The job is the barrel of a water-cooled two-stroke, 56 mm bore, one of two in an aircraft engine that runs at 7,500 rpm. From the crank axis along x, the crankcase face lies at 42 mm and the head's at 106. Four M5 screws on a 62 mm square run through. An iron liner, 59 mm outside with 0.09 mm interference, fills x 44 to 106. Its exhaust window, 34 wide and 14 along x, is centred at x 77 and faces −y. Windows of 23 x 8 mm on both sides, x 70 to 78, must be fed from the crankcase with jets aimed 30° away from the exhaust and 15° towards the head. The silencer bolts on at y −40 with M5 at x 64, z ±20. The head's water ring spans radii 31 to 35.5. Peak gas force is about 8.6 kN. Build 200 a year.

Ports, ducts and water all have to fit round one liner, and at 200 a year I mill the barrel from 6061 rather than cast it. It is 80 mm square and 64 mm long.

The liner shrinks into a 59 mm seat and stops on a ledge 2 mm above the foot. The seat is masked when the barrel is anodised, so that the fit stays true.

The transfer ducts are milled straight up from the foot, with their outline turned 30° to aim the jets back. Only their roofs are cut at an angle, which tilts the flow 15° up.

The water jacket is a plain groove from the top, 18 mm deep, at the same radii as the head's. It ends at x 88, 4 mm above the exhaust port, so it runs all the way round the hottest part without meeting a port. 1.5 mm of aluminium parts it from the liner. The silencer's threads are 11.5 mm deep and stop short of the liner's seat.

The model, in build123d:

```python
"""Cylinder. Along x; the exhaust port faces -y."""

import math
from build123d import *

BORE = 56
LINER_D = 59
LINER_X = 44
CASE_HALF = 42
BARREL = 80
DECK_X = 106
STUD = 31
PORT = (14, 34, 5)
STUDS = [(a, b) for a in (-STUD, STUD) for b in (-STUD, STUD)]
JACKET = (31, 35.5)
PORT_X = 77
TRANSFER, TRANSFER_TOP, TRANSFER_AT, TRANSFER_AIM, TRANSFER_RISE = (23, 8, 3), 78, (11, 25.5), 30, 15
DUCT_BACK, DUCT_CORNER, DUCT_STEP, DUCT_FRONT = (18, 4.8), 4.2, 3.5, 11
SILENCER_BOLT = (64, 20)
PITCH = {3: 0.5, 4: 0.7, 5: 0.8, 6: 1, 8: 1.25, 10: 1.5}
CLEAR = {3: 3.4, 4: 4.5, 5: 5.5, 6: 6.6, 8: 8.5}
X = Vector(1, 0, 0)
Y = Vector(0, 1, 0)
CUT = Mode.SUBTRACT
FRONT = Plane((0, 0, 0), X, -Y)                   # sketch x, z; its offsets run along -y


def bent(points, radii, closed=False):
    """A wire through points, with its corners rounded."""
    points, ends, arcs = [Vector(p) for p in points], [], []
    for k, (p, r) in enumerate(zip(points, radii)):
        if not r:
            ends.append((p, p))
            continue
        u, v = (points[k - 1] - p).normalized(), (points[(k + 1) % len(points)] - p).normalized()
        half = math.acos(u.dot(v)) / 2
        ends.append((p + u * (r / math.tan(half)), p + v * (r / math.tan(half))))
        arcs.append(Edge.make_three_point_arc(ends[-1][0], p + (u + v).normalized() * (r / math.sin(half) - r), ends[-1][1]))
    lines = [Edge.make_line(a[1], b[0]) for a, b in zip(ends, ends[1:] + ends[:1] * closed) if (a[1] - b[0]).length > 1e-5]
    return Wire.combine(lines + arcs)[0]


def outline(points):
    """A face from corners (x, y) or (x, y, radius)."""
    return Face(bent([p[:2] for p in points], [p[2] if len(p) > 2 else 0 for p in points], closed=True))


def prism(shape, a, b, plane=Plane.XY, mode=Mode.ADD):
    """Extrudes corners or a sketch from a to b along the plane's normal."""
    extrude(plane.offset(a) * (outline(shape) if isinstance(shape, list) else shape), b - a, dir=plane.z_dir, mode=mode)


def rectangle(x0, x1, y0, y1, r=0):
    return [(x0, y0, r), (x1, y0, r), (x1, y1, r), (x0, y1, r)]


def block(x0, x1, y0, y1, z0, z1, r=0, plane=Plane.XY, mode=Mode.ADD):
    prism(rectangle(x0, x1, y0, y1, r), z0, z1, plane, mode)


def turned(profile, axis=Axis.Z, mode=Mode.ADD):
    """Revolves corners (radius, height)."""
    across = Y if axis.direction.X else X
    revolve(Plane(axis.position, across, across.cross(axis.direction)) * outline(profile), axis, mode=mode)


def rods(points, along, d, length, mode=Mode.ADD):
    with Locations(*[Plane(p, z_dir=along) for p in points]):
        Cylinder(d / 2, length, align=(Align.CENTER, Align.CENTER, Align.MIN), mode=mode)


def holes(points, along, d, depth):
    rods(points, along, d, depth, CUT)


def tapped(points, along, d, depth):
    """Blind threads, with the tap drill three pitches deeper."""
    holes(points, along, d, depth)
    holes(points, along, round(d - PITCH[d], 1), depth + 3 * PITCH[d])


def other_hand(part, about=Plane.XZ):
    with BuildPart() as p:
        add(part)
        mirror(about=about, mode=Mode.REPLACE)
    return p.part


def transfer_frame(rise=0):
    """The roof of the upper transfer duct, where it meets the bore: y runs with the jet, z toward the cylinder's foot."""
    return Rot(TRANSFER_AIM, 0, 0) * Plane((TRANSFER_TOP, *TRANSFER_AT), Y, -X).location * Rot(-rise, 0, 0)


DUCT = [(-TRANSFER[0] / 2, DUCT_FRONT), (-TRANSFER[0] / 2, -DUCT_BACK[0], DUCT_CORNER), (TRANSFER[0] / 2, -DUCT_BACK[1], DUCT_CORNER), (TRANSFER[0] / 2, DUCT_FRONT)]


def exhaust_port(x=PORT_X, z=0):
    w, h, r = PORT
    return rectangle(x - w / 2, x + w / 2, z - h / 2, z + h / 2, r)


def both_transfers(waste):
    add([waste, other_hand(waste, Plane.XY)], mode=CUT)


a = BARREL / 2
with BuildPart() as duct:
    prism(DUCT, DUCT_STEP, TRANSFER_TOP - CASE_HALF, Plane(transfer_frame()))
    prism(DUCT, 0, 2 * DUCT_STEP, Plane(transfer_frame(TRANSFER_RISE)))
with BuildPart() as p:
    block(-a, a, -a, a, CASE_HALF, DECK_X, 5, Plane.YZ)
    holes([(CASE_HALF, 0, 0)], X, BORE + 1, DECK_X - CASE_HALF)
    holes([(LINER_X, 0, 0)], X, LINER_D, DECK_X - LINER_X)
    both_transfers(duct.part)
    turned(rectangle(*JACKET, DECK_X - 18, DECK_X), Axis.X, CUT)
    prism(exhaust_port(), 15, a, FRONT, CUT)
    holes([(CASE_HALF, y, z) for y, z in STUDS], X, CLEAR[5], DECK_X - CASE_HALF)
    tapped([(SILENCER_BOLT[0], -a, s * SILENCER_BOLT[1]) for s in (-1, 1)], Y, 5, 11.5)

result = p.part
```
